A strapped-on battery of 520 g must not slide on a quadcopter's top deck or rest on its screw heads, and this part lies between them, pressed with up to 45 N. In mm from the deck's centre line (x) and aft (y), heads 5.7 across and 1.65 high stand at (±15.5, 36) and (±12, 89), strap slots begin at x ±14.5, a lead window ends at y -30.75, and the deck ends at about y 93. Pairs of air vents between x 2.5 and 8.5 on each side must stay open: four pairs slant forward as they go outward, at y 24, 42, 60 and 78, and two slant aft, at y 0.5 and -17.5, each with rounded corners and reaching 5.9 mm one way and 1.9 mm the other. It is used outdoors, at 400 a year.

Grip and weather resistance point to EPDM rubber. Self-adhesive sheet needs no fasteners, and laser cutting needs no die.

The thickness is 2 mm, so the battery clears the 1.65 mm heads by 0.35 mm. The 45 N spread over more than 20 cm² is about 0.02 MPa, which hardly squeezes the rubber.

The pad is 28 mm wide, which keeps its edges 0.5 mm inside the strap slots. Round notches of 7.5 mm clear the two heads at y 36, and the rear end narrows between the last two.

One chevron opening spans each pair of vents and is slightly larger than they are over most of its edge, so a slightly crooked pad still leaves them nearly clear. Rails 5 mm wide, narrowing to 3 mm at the notches, remain along both sides and tie the pad together while it is being stuck down.

The part in build123d (millimetres):

```python
"""Battery pad."""

from build123d import *

PAD_T = 2
REAR_POST = (15.5, 36)
PAD_EDGE = [(0, -29.5, 0), (5, -29.5, 3), (14, -21.5, 4), (14, 81, 4), (8, 86, 3), (6, 93.5, 1.5), (0, 91.5, 10)]
VENT_PITCH = 18
REAR_VENTS = [24 + k * VENT_PITCH for k in range(4)]
FRONT_VENTS = [0.5 - k * VENT_PITCH for k in range(2)]
CHEVRON = [(0, -3.7, 6), (4, -4.2, 3), (9, -8, 2), (9, 0, 3), (4, 3.3, 6), (0, 3.8, 10)]
PAD_NOTCH_D = 7.5


def both(*places):
    """Each place on the left side, and its twin on the right."""
    return [(side * x, y) for x, y in places for side in (1, -1)]


def rounded(corners):
    """A polygon whose corners (x, y, radius) are rounded."""
    if sum(a[0] * b[1] - b[0] * a[1] for a, b in zip(corners, corners[1:] + corners[:1])) < 0:
        corners = corners[::-1]
    with BuildSketch() as shape:
        Polygon(*[c[:2] for c in corners], align=None)
        for x, y, radius in corners:
            if radius:
                fillet(shape.vertices().sort_by_distance((x, y, 0))[0], radius)
    return shape.sketch


def symmetric(half):
    """The whole outline from its left half."""
    return rounded([c for c in half if c[0] or c[2]] + [(-x, y, r) for x, y, r in half[::-1] if x])


chevron = symmetric(CHEVRON)
with BuildPart() as pad:
    with BuildSketch():
        add(symmetric(PAD_EDGE))
        for turn, rows in ((0, REAR_VENTS), (180, FRONT_VENTS)):
            with Locations(*[(0, y) for y in rows]):
                add(chevron, rotation=turn, mode=Mode.SUBTRACT)
        with Locations(*both(REAR_POST)):
            Circle(PAD_NOTCH_D / 2, mode=Mode.SUBTRACT)
    extrude(amount=PAD_T)

result = pad.part
```
